- Receives one prong of a moving copper blade in a 480 V isolator, and passes 125 A to a bolted joint.
- Datum: the M8 bolt axis, with the seat below at z = 0.
- Blade: 3 mm thick, 12 mm wide along x, centred at x = 22.5, y = 0. It comes down from above, and its tip stops at z = 23. It may arrive 0.35 mm to either side.
- A moulded wall between x = 12.4 and 15 has an opening 17.8 mm wide. The pocket round the bolt is 24.8 mm along x and 33 mm across.
- Chamber walls at y = ±16.3; roof at z = 47.
- A separate steel spring clip outside the part supplies about 14 N a side, at z = 26.
- At most 5 A/mm².
- Switched by hand, normally off load; air to 65 °C.
- 9,000 a year.

Copper carries the current and the steel clip supplies the force, so the jaw can be thin: 1.5 mm hard-rolled strip. The wall's opening limits the neck to 17 mm, which gives 125 / (17 x 1.5) = 4.9 A/mm². At that width the bolt hole would leave only 8.5 mm, or 9.8 A/mm². The foot therefore widens to 26 mm, for 4.8.

Two legs 14 mm wide rise from the neck's end and lean in to crowns at z = 31, so the blade wipes 8 mm past them. The crowns stand a blade's thickness apart. Above them the legs flare at 12 degrees to a mouth of about 6.5 mm, which catches an off-centre blade. First and last touch fall on these flares and spare the crowns.

At 9,000 a year, blanking and multi-slide forming suit the part. Silver plating keeps contact resistance low.

CAD program (CadQuery, mm):

```python
"""Switch jaw. About its bolt. The blade first and last touches the flares, so that the arc spares the crowns."""

from math import atan2, cos, radians, sin
import cadquery as cq

BAR_T = 3
BOLT_HOLE = 8.5
JAW_T = 1.5
JAW_W = 14
JAW_H = 31
JAW_REACH = 22.5
JAW_NECK = 17
JAW_FOOT = 26
BEND_R = 2


def both_sides(*half):
    return [(-u, v) for u, v in reversed(half)] + list(half)


def flared(corner, length, degrees):
    return corner[0] + length * sin(radians(degrees)), corner[1] + length * cos(radians(degrees))


def beside(middle, d):
    """The line at distance d to the left of a middle line, with mitred corners."""
    headings = [atan2(v1 - v0, u1 - u0) for (u0, v0), (u1, v1) in zip(middle, middle[1:])]
    line = []
    for (u, v), a, b in zip(middle, headings[:1] + headings, headings + headings[-1:]):
        reach = d / cos((b - a) / 2)
        line.append((u - reach * sin((a + b) / 2), v + reach * cos((a + b) / 2)))
    return line


JAW_ROOT, JAW_CROWN = (12.5, JAW_T / 2), ((BAR_T + JAW_T) / 2 - 0.1, JAW_H)


def at_crown(edge):
    return abs(edge.Center().z - JAW_H) < 1


def inside_bend(edge):
    c = edge.Center()
    return abs(c.z - JAW_T) < 0.01 or (at_crown(edge) and abs(c.y) > JAW_CROWN[0])


def outside_bend(edge):
    c = edge.Center()
    return abs(c.z) < 0.01 or (at_crown(edge) and abs(c.y) < JAW_CROWN[0])


foot = cq.Workplane("XY").rect(24.2, JAW_FOOT).extrude(JAW_T).edges("|Z").fillet(2)
neck = cq.Workplane("XY").box(JAW_REACH, JAW_NECK, JAW_T, centered=(False, True, False))

# Bent sheet from its middle line
middle = both_sides(JAW_ROOT, JAW_CROWN, flared(JAW_CROWN, 9, 12))
jaw = (
    cq.Workplane("YZ")
    .workplane(offset=JAW_REACH)
    .polyline(beside(middle, JAW_T / 2) + beside(middle, -JAW_T / 2)[::-1])
    .close()
    .extrude(JAW_W / 2, both=True)
)
jaw = jaw.edges("|X").filter(inside_bend).fillet(BEND_R)
jaw = jaw.edges("|X").filter(outside_bend).fillet(BEND_R + JAW_T)

bolt_hole = cq.Workplane("XY").circle(BOLT_HOLE / 2).extrude(JAW_T)

result = foot.union(neck).union(jaw).cut(bolt_hole)
```
